Design the face half of a toy robot's head, which meets the rear half on an upright plane through the ear axis. That axis and the centre line are the datum. The torso's deck, 1.8 mm thick with its top 24 mm below, has a hexagonal hole 26.3 mm over corners; the head must neither turn nor lift out. Ear bushes of 5 mm, 5 mm long with a 7.5 × 1.5 mm inner flange, lie on the split and end 31.4 mm out. A swinging visor rubs on the head round them, pressed with 5 N. Its edge must stop 12° below level, where it passes 10.5 to 15.5 mm from the axis. Eye lamps inside fill 36 × 13 mm, centred 8 mm up, behind a smoked window 1.5 mm thick with a 3.1 mm hole 13.5 mm down. Screws come from behind, 27.1 mm up at the centre, and 16 mm down, 17.5 mm to each side. The rear half's tubes round them, 7.6 mm wide, end 1.2 mm past the split at the top and 5.2 mm past it below; the last 1.2 mm of each is a 5.45 mm socket for a post. Yearly need: 60,000.

A head must be light and keep a clean skin, so this is an ABS moulding with 1.7 mm walls that leaves the tool straight forward.

Half a hexagonal neck, 26 mm over corners, fills the deck's hole. A flange of 30 mm below the deck, with 0.35 mm play, keeps the head from lifting.

The face opening is about 44 mm wide at most, enough for the eyes, and flares by 8° so that the steel can draw. A 3 mm peg inside locates the window for bonding.

Each ear has half a seat for its bush, with a rib behind to keep the bush from moving inward. The boss round it gives the visor a face to rub on. A ledge beside it, sloping down 12°, stops the visor's edge.

Three posts take 2.6 mm screws. All three are cored on to 2 mm from the face, measured along the draw, because solid roots would sink. Round its core each post is still about 2 mm thick, which the screw needs, so a faint ring may show on the skin; the first mouldings must be looked at for it. Chin, jaw and brow stand proud as features of the face.

A solid chin would be 4.3 mm thick on a 1.7 mm wall, and a solid brow about 4 mm, so the middle of the face would show sink marks. Both are therefore cored from behind to 1.7 mm, round the window's peg and the top post. Their sides are about 1.2 mm thick: at 1.7 mm, under 0.4 mm of steel would stand between the peg and the chin's upper edge, where now there is 0.9 mm.

A core that stopped short of the head's plain skin would end over 5 mm behind the brow's face, so the top post's core runs on into the brow. At the core's end the brow reaches 2.1 mm above that post's centre, which leaves 1.2 mm of plastic beside the core; a brow 1 mm shorter would leave 0.2 mm.

The peg, 3 mm thick, would itself mark so thin a chin if it were solid, so it has a 1.4 mm core from its tip to 1.7 mm from the chin's face, which leaves 0.8 mm round it, about half the wall.

CAD program (build123d, mm):

```python
"""Head front.

The split lies on XY, with Y up and Z forward; the ear axis is at Y = 317.5. Side 1 is this half, and side -1 the rear one.
"""

import math
from bisect import bisect
from functools import cache
from itertools import accumulate
from build123d import *

wall = 2.0
rib_t, rib_draft = 1.1, 0.6  # thin enough at the root to leave no sink mark
draft = 0.8  # degrees, on posts and cores
skin_draft, tube_draft = 1.5, 1.3  # degrees, on outer walls and screw tubes
peg_d = 3.0
peg_depth = 4.0
far = 70.0  # beyond any shell
small_length = 6.5
post_d, pilot_d, pilot_depth, clear_d = 5.2, 2.05, 9.0, 2.9
tube_d, well_d, well_floor, spigot = 7.6, 5.4, 1.8, 1.2
small_post_d = 4.4
small_pilot_d = 1.75
running = 0.2
head_floor = 293.6
ear_y = 317.5
head_rows = ((294, -21.5, 21.5, 31.5, 22, 2.2), (298, -24.5, 24.5, 33, 25, 2.2), (306, -27.5, 27.5, 33, 27.5, 2.2),
             (318, -29.8, 29.8, 31.5, 29.5, 2.2),
             (328, -28.3, 28.3, 29, 28.5, 2.2), (337, -24, 24, 24, 24, 2.2), (344, -17.5, 17.5, 17.5, 17.5, 2.1), (349, -9, 9, 9, 9, 2),
             (350.6, -3, 3, 3, 3, 2))
head_wall, neck_r = 1.7, 13.0
face_edge = ((0, 304.5), (8, 304.5), (16, 307), (19.5, 312), (22, 329), (16, 338), (7, 340), (0, 340))
window_peg, peg_core_d = (0, 304.0), 1.4
chin_block, chin_z = ((0, 294.6), (7.5, 294.6), (6, 308), (0, 308)), 35.6
jaw_edge, jaw_proud = ((0, 296.5), (17, 296.5), (27, 303), (27, 309), (20, 309), (15, 305.5), (0, 305.5)), 0.8
chin_core = ((0, 296.4), (6.2, 296.4), (5, 307), (0, 307))  # above the head's floor, so that the steel can draw
brow_block, brow_z = ((0, 338.2), (6.5, 338.2), (6.5, 347), (0, 347)), 25.0  # its upper end covers the top post's core
brow_side = ((330, 0), (330, 26), (340, 25), (348, 14.7), (348, 0))
ear_r = 10.0
ear_x = 31.4
speaker_y = 323.0
speaker_d = 28.0
speaker_z = -21.0
speaker_hole_d, speaker_rings = 1.8, (5.8, 11.5)
face_board_y = 320.5
face_board_z = 8.0
face_posts = ((-16.5, -9), (16.5, -9))
head_screws = ((0, 344.6, 0), (-17.5, 301.5, 4), (17.5, 301.5, 4))
visor_shut = -12.0
ledge_r = 15.5
washer_t = 0.5
bush_d, bush_flange_d, bush_length, bush_flange_t = 5.0, 7.5, 5.0, 1.5


def tan(degrees):
    return math.tan(math.radians(degrees))


def polar(r, degrees, centre=(0, 0)):
    return centre[0] + r * math.cos(math.radians(degrees)), centre[1] + r * math.sin(math.radians(degrees))


def both(half):
    """An outline that is symmetric about X = 0, from its right half."""
    return [*(p for p in half if p[0] or p[1] not in [q[1] for q in half if q[0]]), *((-x, y) for x, y in reversed(half) if x)]


def rectangle(width, height, at=(0, 0)):
    return [(at[0] + sx * width / 2, at[1] + sy * height / 2) for sx, sy in ((-1, -1), (1, -1), (1, 1), (-1, 1))]


def hexagon(r, turn=0):
    return [polar(r, turn + 60 * k) for k in range(6)]


def corners(points):
    return zip([points[-1], *points[:-1]], points, [*points[1:], points[0]])


def anticlockwise(points):
    return list(points) if sum(b[0] * c[1] - b[1] * c[0] for _, b, c in corners(points)) > 0 else list(points)[::-1]


def inset(points, by):
    """The outline moved inward by that much; outward if negative."""
    moved = []
    for a, b, c in corners(anticlockwise(points)):
        n, m = (Vector(p[1] - q[1], q[0] - p[0]).normalized() for p, q in ((a, b), (b, c)))
        moved.append(tuple(Vector(b) + (n + m) * (by / (1 + n.dot(m))))[:2])
    return moved


def outline(points, radius=0.0, z=0.0):
    """A face at height z, its corners rounded as far as its sides allow."""
    stops = []
    for a, b, c in corners([Vector(*p, z) for p in anticlockwise(points)]):
        u, v = (a - b).normalized(), (c - b).normalized()
        half = math.radians(u.get_angle(v)) / 2
        cut = min(radius / math.tan(half), 0.45 * (a - b).length, 0.45 * (c - b).length)
        r = cut * math.tan(half)
        stops.append((b + u * cut, b + (u + v).normalized() * (r / math.sin(half) - r), b + v * cut) if cut > 0.15 else (b,))
    edges = []
    for here, after in zip(stops, stops[1:] + stops[:1]):
        edges += [Edge.make_three_point_arc(*here)] if len(here) == 3 else []
        edges.append(Edge.make_line(here[-1], after[0]))
    return Face(Wire(edges))


def prism(points, z0=-far, z1=far, radius=0.0):
    return Solid.extrude(outline(points, radius, z0), (0, 0, z1 - z0))


def block(points, z0, z1, radius=0.0, angle=draft):
    """A prism with draft: it has the outline at z0 and narrows toward z1, or widens if the angle is negative."""
    by = abs(z1 - z0) * tan(angle)
    if radius:
        big, za, zb = (points, z0, z1) if by > 0 else (inset(points, by), z1, z0)
        face = outline(big, radius, za)
        return Solid.extrude_taper(face if zb > za else -face, (0, 0, zb - za), abs(angle))
    low, high = ([Vector(*p, z) for p in ring] for ring, z in ((anticlockwise(points), z0), (inset(points, by), z1)))
    sides = [(low[k - 1], low[k], high[k], high[k - 1]) for k in range(len(low))]
    return Solid(Shell([Face(Wire.make_polygon(ring)) for ring in (low, high, *sides)])).fix()


def zone(points, side, z=0.0, radius=0.0, angle=1.0):
    """A prism with draft right through a half shell; it has the outline at height z."""
    return block(inset(points, -(z + 2) * tan(angle)), -side * 2, side * 46, radius, angle)


def rib(a, b, z0, z1, thickness=rib_t):
    """A rib from a to b, with its crest at z0 and its root toward z1."""
    across = Vector(a[1] - b[1], b[0] - a[0]).normalized() * (thickness / 2)
    return block([tuple(Vector(p) + across * s)[:2] for p, s in ((a, 1), (a, -1), (b, -1), (b, 1))], z0, z1, angle=-rib_draft)


def rod(at, d, z0, z1):
    return Solid.make_cylinder(d / 2, abs(z1 - z0), Plane((*at[:2], min(z0, z1))))


def cone(at, d0, d1, z0, z1):
    return Solid.make_cone(d0 / 2, d1 / 2, abs(z1 - z0), Plane((*at[:2], z0), x_dir=(0.8, 0.6, 0), z_dir=(0, 0, z1 - z0)))


def post(at, d, z0, z1, angle=draft):
    """A post or core pin, d across at z0, that grows toward its root at z1."""
    return cone(at, d, d + 2 * abs(z1 - z0) * tan(angle), z0, z1)


def turned(profile, side=0, past=False):
    """A body of revolution about Y from (radius, Y) points; three points in a list are an arc.

    With side: the half on that side, or with past the whole, its seam behind.
    """
    edges, last = [], None
    for step in [*profile, profile[0]]:
        first, end = (step[0], step[-1]) if isinstance(step, list) else (step, step)
        edges += [Edge.make_line(last, first)] if last and math.dist(last, first) > 1e-6 else []
        edges += [Edge.make_three_point_arc(*step)] if isinstance(step, list) else []
        last = end
    face = Face(Wire(edges))
    if side and not past:
        return Solid.revolve(face, 180, Axis((0, 0, 0), (0, -side, 0)))
    return Solid.revolve(face.rotate(Axis.Y, 90 * (side or 1)), 360, Axis.Y)


def upright(shape):
    """A shape built along Z, laid along Y."""
    return shape.rotate(Axis.X, -90)


def sideways(points, x0=-far, x1=far, radius=0.0):
    """A prism along X, from (Y, Z) points."""
    return Plane.YZ * prism(points, x0, x1, radius)


def fused(*solids):
    return solids[0].fuse(*solids[1:])


def skin_at(form, at, side):
    """The point and the normal of a form's outer surface over a place on the seam."""
    return max(form.find_intersection_points(Axis((*at[:2], 0), (0, 0, 1))), key=lambda hit: hit[0].Z * side)


def bore(at, d, z0, z1):
    """A cored hole from its mouth at z0, d across half-way down."""
    return post(at, d - abs(z1 - z0) * tan(draft), z1, z0)


def cored(form, places, d, depths, side):
    """The cores that run on from the floors of pilot holes toward a form's skin, so that their posts leave no sink marks."""
    cores = []
    for at, z in zip(places, depths):
        floor = min(side * skin_at(form, polar(d / 2, a, at), side)[0].Z for a in (0, 90, 180, 270)) - wall
        depth = min(floor - z, 7 * d)
        cores += [post(at, d - 2 * depth * tan(rib_draft), side * (z + depth), side * (z - 0.5), rib_draft)] if depth > 1 else []
    return cores


def pegs(form, places, side):
    return [post(at, peg_d, skin_at(form, at, side)[0].Z - side * peg_depth, side * far) for at in places]


def screw_posts(screws, side):
    """The posts that case screws bite into, on the half at that side."""
    return [post(s, post_d, side * (s[2] or -2), side * far) for s in screws]


def screw_pilots(form, screws, side):
    return [*(bore(s, pilot_d, side * (s[2] - 0.5), side * (s[2] + pilot_depth)) for s in screws),
            *cored(form, screws, pilot_d - 0.2, [s[2] + pilot_depth for s in screws], side)]


def screw_tubes(screws, side):
    """The tubes round the screws' heads, inside the half at that side."""
    return [post(s, tube_d + 0.2 + 2 * s[2] * tan(tube_draft), -side * 2, side * far, tube_draft) for s in screws]


def screw_noses(screws, side):
    """Where those tubes stand past the seam and cup the posts."""
    return [post(s, tube_d, -side * (s[2] + spigot), 0, tube_draft) for s in screws]


def screw_wells(screws, side):
    return [fused(post(s, well_d, side * (well_floor - s[2]), side * far), rod(s, clear_d, side * (well_floor + 1 - s[2]), -side * (s[2] + 1)),
                  rod(s, post_d + 0.25, -side * s[2], -side * (s[2] + spigot + 0.2))) for s in screws]


def small_posts(places, z, side):
    """Posts for small screws, from their tops at z to the wall on that side, and their pilot holes."""
    return [post(at, small_post_d, z, side * far)
            for at in places], [bore(at, small_pilot_d, z - side * 0.5, z + side * small_length) for at in places]


def shifted(places, x=0.0, y=0.0):
    return [(p[0] + x, p[1] + y) for p in places]


def section(a, b, high, fullness, slope, mid=0.0, lean=0.0):
    """Points on half a superellipse that stands on the chord from a to b; its flanks lean in by slope, for draft."""
    middle, half = ((a[0] + b[0]) / 2, (a[1] + b[1]) / 2), math.dist(a, b) / 2
    narrow, fine = min(slope * abs(high), 0.6 * half), []
    for k in range(201):
        c, rise = math.cos(k * math.pi / 200), math.sin(k * math.pi / 200) ** (2 / fullness) if 0 < k < 200 else 0
        out = (1 - narrow * rise / half) * math.copysign(abs(c) ** (2 / fullness), c)
        fine.append((middle[0] + (b[0] - middle[0]) * out, middle[1] + (b[1] - middle[1]) * out + lean * abs(high) * rise, mid + high * rise))
    run = [0, *accumulate(math.dist(p, q) for p, q in zip(fine, fine[1:]))]
    return [between(fine, run, run[-1] * k / 32) for k in range(33)]


def lofted(sections):
    """The solid under a smooth skin through sections."""
    skin = Face.make_surface_from_array_of_points(sections, tol=0.03, min_deg=3, max_deg=3)
    ends = [min(skin.edges(), key=lambda e: e.distance_to(points[len(points) // 2])) for points in (sections[0], sections[-1])]
    rims = [e for e in skin.edges() if e not in ends]
    chords = [Edge.make_line(e @ 0, e @ 1) for e in ends]
    flat = abs(sections[0][0][2] - sections[-1][0][2]) < 1e-6
    seam = Face(Wire([*rims, *chords])) if flat else Face.make_surface_from_curves(rims[0], rims[1].reversed())
    return Solid(Shell([skin, seam, *(Face(Wire([e, c])) for e, c in zip(ends, chords))])).fix()


def between(rows, run, s):
    k = min(bisect(run, s), len(run) - 1) - 1
    t = (s - run[k]) / (run[k + 1] - run[k])
    return tuple(u + (v - u) * t for u, v in zip(rows[k], rows[k + 1]))


def steps_of(rows):
    return [math.hypot(b[0] - a[0], max(abs(v - u) for u, v in zip(a[1:5], b[1:5]))) for a, b in zip(rows, rows[1:])]


def faired(rows, count):
    """Rows at even steps, on curves that pass through the given ones and never overshoot them."""
    steps = steps_of(rows)
    run = [0, *accumulate(steps)]
    rates = [[(v - u) / h for u, v in zip(a, b)] for a, b, h in zip(rows, rows[1:], steps)]
    slopes = [rates[0], *([2 * p * q / (p + q) if p * q > 0 else 0 for p, q in zip(a, b)] for a, b in zip(rates, rates[1:])), rates[-1]]
    out = []
    for i in range(count):
        s = i * run[-1] / (count - 1)
        k = min(bisect(run, s), len(steps)) - 1
        t, h = (s - run[k]) / steps[k], steps[k]
        out.append(tuple((1 + 2 * t) * (1 - t) ** 2 * a + t * (1 - t) ** 2 * h * p + t * t * (3 - 2 * t) * b + t * t * (t - 1) * h * q
                         for a, b, p, q in zip(rows[k], rows[k + 1], slopes[k], slopes[k + 1])))
    return out


def offset_rows(rows, depth, shut):
    """The rows of the surface that lies so deep under the given ones; an end that is shut moves in, an open one runs past."""
    run = [r[0] for r in rows]
    first, last = run[0] + (depth if shut[0] else 0), run[-1] - (depth if shut[1] else 0)
    ball = [(depth * math.sin(t), depth * math.cos(t)) for t in (math.pi * (k / 24 - 0.5) for k in range(25))]
    least, most = (min, max) if depth > 0 else (max, min)
    out = []
    for k in range(241):
        y = first + (last - first) * (1 - math.cos(math.pi * k / 240)) / 2
        near = [(between(rows, run, min(max(y + dy, run[0]), run[-1])), reach) for dy, reach in ball]
        row = (y, most(r[1] + d for r, d in near), *(least(r[i] - d for r, d in near) for i in (2, 3, 4)), *near[12][0][5:])
        out += [row] if min((row[2] - row[1]) / 2, row[3]) > 1.5 else []
    return [(r[0] + (k == len(out) - 1 and not shut[1]) - (k == 0 and not shut[0]), *r[1:]) for k, r in enumerate(out)]


@cache
def body(rows, side, depth=0.0, shut=(True, True), sections=48):
    """The half on that side of a smooth solid through rows. With depth: the solid that far under its skin, which reaches past the seam."""
    fine = faired([(*r[:3], r[3 if side > 0 else 4], r[3 if side > 0 else 4], r[5], r[6] if len(r) > 6 else 0) for r in rows], 240)
    fine = offset_rows(fine, depth, shut) if depth else fine
    run = [0, *accumulate(steps_of(fine))]
    even = [between(fine, run, run[-1] * k / (sections - 1)) for k in range(sections)]
    even = [even[0], *(tuple((u + 2 * v + w) / 4 for u, v, w in zip(*even[k - 1:k + 2])) for k in range(1, sections - 1)), even[-1]]
    past, skin = 1.0 if depth > 0 else 0.0, []
    for k, (y, x0, x1, high, _, fullness, mid) in enumerate(even):
        a, b = even[max(k - 1, 0)], even[min(k + 1, sections - 1)]
        steep = min(math.hypot(1, max(abs(b[1] - a[1]), abs(b[2] - a[2])) / (b[0] - a[0])), 4)
        share = k / (sections - 1)
        lean = tan(draft + 0.1) * (shut[0] * (1 - share) - shut[1] * share)
        skin.append(section((x0, y), (x1, y), side * (high + past), fullness, tan(skin_draft) * steep, mid - side * past, lean))
    return lofted(skin)


def hex_neck(r, y0, y1, side, depth=0.0):
    """Half a hexagonal neck along Y, with a corner on the seam, so that it can't turn in its saddle."""
    return upright(prism(hexagon(r - depth / math.cos(math.pi / 6)), y0 - 1,
                         y1 + 1)) & block(rectangle(far, y1 - y0, (0, (y0 + y1) / 2)), -side * bool(depth), side * (r + 1))


def pair(shapes):
    """Each shape and its mirror image on the robot's other side."""
    return [copy for shape in shapes for copy in (shape, shape.mirror(Plane.YZ))]


def sideways_turned(profile, side=0, past=False):
    """A body of revolution about the ears' axis, from (radius, X) points."""
    return Pos(0, ear_y) * Rot(0, 0, -90) * turned(profile, side, past)


def visor_stop(side):
    """The ledge beside the ear that the visor's edge meets: in front when it is shut, behind when it is open."""
    slope = tan(visor_shut) if side > 0 else -tan(1)
    plan = [(ear_y, 0), (ear_y + ledge_r * slope, side * ledge_r), (ear_y - 6.5, side * (ledge_r - 1.5)), (ear_y - 8, 0)]
    return sideways(plan, 24, far) & block(rectangle(2 * ear_x - 0.3, 30, (0, ear_y)), 0, side * 20)


@cache
def head_form(side, depth=0.0):
    neck_end = head_floor - 4 - 2 * depth
    parts = [body(head_rows, side, depth), hex_neck(neck_r, neck_end, head_floor + 4, side, depth)]
    if not depth:
        parts += pair([sideways_turned([(0, 24), (ear_r + 1, 24), (ear_r, ear_x - 0.2), (5, ear_x + washer_t - 0.1),
                                        (0, ear_x + washer_t - 0.1)], side), visor_stop(side)])
    return fused(*parts)


def head_openings(side):
    """The seats of the ear bushes."""
    low, top = ear_x - bush_length - 0.1, ear_x - bush_length + bush_flange_t + 0.05
    flange_r, r = (bush_flange_d + running) / 2, (bush_d + 0.1) / 2
    return pair([sideways_turned([(0, low), (flange_r, low), (flange_r, top), (r, top), (r, 40), (0, 40)], side, True)])


side = 1

room = head_form(side, head_wall)
ribs = pair([rib((ear_x - bush_length - 0.8, ear_y - 4), (ear_x - bush_length - 0.8, ear_y + 4), -side, side * far)])
if side > 0:
    ribs += [*screw_posts(head_screws, side), *pegs(body(head_rows, side, head_wall), [window_peg], side)]
    blocks = [block(both(chin_block), 30, chin_z, 1, 5), body(head_rows, side, -jaw_proud) & block(both(jaw_edge), 0, 40, angle=1),
              block(both(brow_block), 10, brow_z, 1, 3) & sideways(brow_side)]
    # Chin and brow are hollow behind, round the window's peg and the top post, so that they leave no sink marks
    room = room.fuse(block(both(chin_core), 28, chin_z - head_wall, angle=5),
                     block(inset(both(brow_block), 1.1), 8, brow_z - head_wall, angle=3) & sideways(inset(brow_side, head_wall)))
    face = block(inset(both(face_edge), 1.5), 10, 40, 2, -8).cut(*(zone(inset(both(b), 0.1), 1, 30) for b in (chin_block, brow_block)))
    holes = [face, *screw_pilots(fused(head_form(side), *blocks), head_screws, side),
             bore(window_peg, peg_core_d, 26, chin_z - head_wall)]
else:
    posts, pilots = small_posts(shifted(face_posts, y=face_board_y), face_board_z, -1)
    seat = post((0, speaker_y), speaker_d + 2.6, speaker_z + 3,
                -far).cut(post((0, speaker_y), speaker_d + 0.1, speaker_z, 0), post((0, speaker_y), speaker_d - 3.6, -40, 0))
    ribs += [*screw_tubes(head_screws, side), *posts, seat]
    grille = [(0, speaker_y), *(polar(speaker_rings[0], 60 * k, (0, speaker_y)) for k in range(6)),
              *(polar(speaker_rings[1], 45 * k, (0, speaker_y)) for k in range(8))]
    blocks, holes = [], [*screw_wells(head_screws, side), *pilots, *(rod(at, speaker_hole_d, speaker_z, -far) for at in grille)]
with BuildPart() as head:
    add([head_form(side), *blocks])
    add(room.cut(*ribs), mode=Mode.SUBTRACT)
    add(hex_neck(neck_r + 2, head_floor - 4, head_floor - 2.25, side).cut(hex_neck(neck_r, 0, 300, side, head_wall / 2)))
    if side < 0:
        add([*screw_noses(head_screws, side), *(post(at, small_post_d, face_board_z, 0) for at in shifted(face_posts, y=face_board_y))])
    add([*holes, *head_openings(side)], mode=Mode.SUBTRACT)

result = head.part
```
